A soccer robot pushes itself off the floor with its hands, which grip nothing; eight are built a year. From the elbow axis (x across, y back, z up, mm), the wrist is a block from z −23 to −33 and y −10 to 8.5, 31.4 wide at z −29.5, whose sides lean in by 4° each toward the hand; it has M2.5 threads in both sides at y −6.5 and 2, z −29.5. The hand must reach at least 115 below the elbow and bear 30 N fore or aft at its tip. A plastic guard is tied to its front face, which lies at y −16, through five pairs of holes at x ±4.5, z −52 to −80.

The wrist's leaning sides suggest a channel that carries their taper on to the tip. It is laser cut from 1.52 mm 5052 and folded to a U, 35 mm wide at the wrist and about 20 mm at the tip, which lies 130 mm below the elbow.

The channel is 22 mm deep, so its sides cover both wrist screws, and narrows to 14 mm at the tip. 30 N at the tip, 100.5 mm below those screws, is 3.0 N m. Shared by two pairs 8.5 mm apart, it loads each screw with 177 N, or 47 MPa of bearing pressure in the sheet.

Two slots between z −92 and −121 cut away the folded corners and leave three prongs, joined by a 9 mm bridge at the end. Where the slots begin, the side prongs alone carry the load with about 11 MPa. The tie holes are 2.2 mm, for narrow cable ties.

The part in build123d (millimetres):

```python
"""Hand. A tapering channel; two slots leave three prongs, joined at the tip."""

import math
from build123d import *

PANEL_T = 1.52  # 5052 sheet of panels and brackets
BEND_R = 2  # inside radius of every fold in metal
M25_CLEAR = 2.7
HORN_FACE = 20.5
SPAN = 2 * HORN_FACE  # the side profile is extruded so far each way, well past the hand's width
FOREARM = 130
HAND_FRONT, HAND_DEPTH, HAND_TIP_DEPTH = 16, 22, 14
HAND_START, HAND_HALF, HAND_TAPER = 25.5, 17.5, 4  # the taper of each side, in degrees
WRIST_SCREW_Y, WRIST_SCREW_Z = (-6.5, 2), -29.5
PRONGS = (92, 121)  # the slots between the three prongs
LACE_X, LACE_TOP, LACE_PITCH, LACE_ROWS, LACE_HOLE = 4.5, -52, 7, 5, 2.2
LACE_Z = [LACE_TOP - k * LACE_PITCH for k in range(LACE_ROWS)]
LACE_HOLES = [(s * LACE_X, z) for s in (-1, 1) for z in LACE_Z]


def discs(points, d):
    with BuildSketch() as sketch:
        with Locations(*points):
            Circle(d / 2)
    return sketch.sketch


def outline(points, r=0, keep=()):
    """A polygon with its corners rounded, but for those whose numbers stand in keep."""
    with BuildSketch() as sketch:
        Polygon(*points, align=None)
        if r:
            fillet([v for v in sketch.vertices() if all(math.dist((v.X, v.Y), points[k]) > 0.01 for k in keep)], r)
    return sketch.sketch


def both_sides(half):
    """The corners of an outline that is symmetric about its upright axis."""
    return [*half, *[(-x, y) for x, y in reversed(half)]]


def tapered_channel(front, depth, z0, half0, z1, half1):
    """A folded U of panel sheet with its web at y = front, whose legs close in between two heights."""
    lean = PANEL_T * math.hypot(1, (half1 - half0) / (z1 - z0))
    blocks = []
    for inset, y, r in ((0, front, BEND_R + PANEL_T), (lean, front + PANEL_T, BEND_R)):
        with BuildPart() as block:
            with BuildSketch(Plane.XZ.offset(-y)):
                Polygon(*both_sides([(half0 - inset, z0), (half1 - inset, z1)]), align=None)
            extrude(amount=y - front - depth)
            fillet([e for e in block.edges().group_by(Axis.Y)[0] if abs(e.center().X) > 1], r)
        blocks.append(block.part)
    return blocks[0] - blocks[1]


def hand_half(z, under=0):
    """Half of the hand's width at a height, taken so far under its outer face."""
    return HAND_HALF + (z + HAND_START) * math.tan(math.radians(HAND_TAPER)) - under / math.cos(math.radians(HAND_TAPER))


def wrist_screws(side):
    """The seats of the screws in one side of the hand; z points out of it."""
    return [Location((side * hand_half(WRIST_SCREW_Z), y, WRIST_SCREW_Z), (0, side * (90 + HAND_TAPER), 0)) for y in WRIST_SCREW_Y]


front, slot = -HAND_FRONT, [(hand_half(-s) - 7.5, -s) for s in PRONGS]
side = [(front - 1, 0), (front + HAND_DEPTH, 0), (front + HAND_DEPTH, -PRONGS[0] - 10), (front + HAND_TIP_DEPTH, -FOREARM), (front - 1, -FOREARM)]
with BuildPart() as hand:
    add(tapered_channel(front, HAND_DEPTH, -HAND_START, HAND_HALF, -FOREARM, hand_half(-FOREARM)))
    with BuildSketch(Plane.YZ):
        add(outline(side, 4, keep=(0, 1, 4)))
    extrude(amount=SPAN, both=True, mode=Mode.INTERSECT)
    with BuildSketch(Plane.XZ.offset(HAND_FRONT)):
        Polygon(*slot, (HAND_HALF, -PRONGS[1]), (HAND_HALF, -PRONGS[0]), align=None)
        mirror(about=Plane.YZ)
    extrude(amount=-7.5, mode=Mode.SUBTRACT)
    with Locations(*wrist_screws(1), *wrist_screws(-1)):
        Hole(M25_CLEAR / 2, 2 * PANEL_T)
    with BuildSketch(Plane.XZ):
        add(discs(LACE_HOLES, LACE_HOLE))
    extrude(amount=HAND_FRONT, mode=Mode.SUBTRACT)

result = hand.part
```
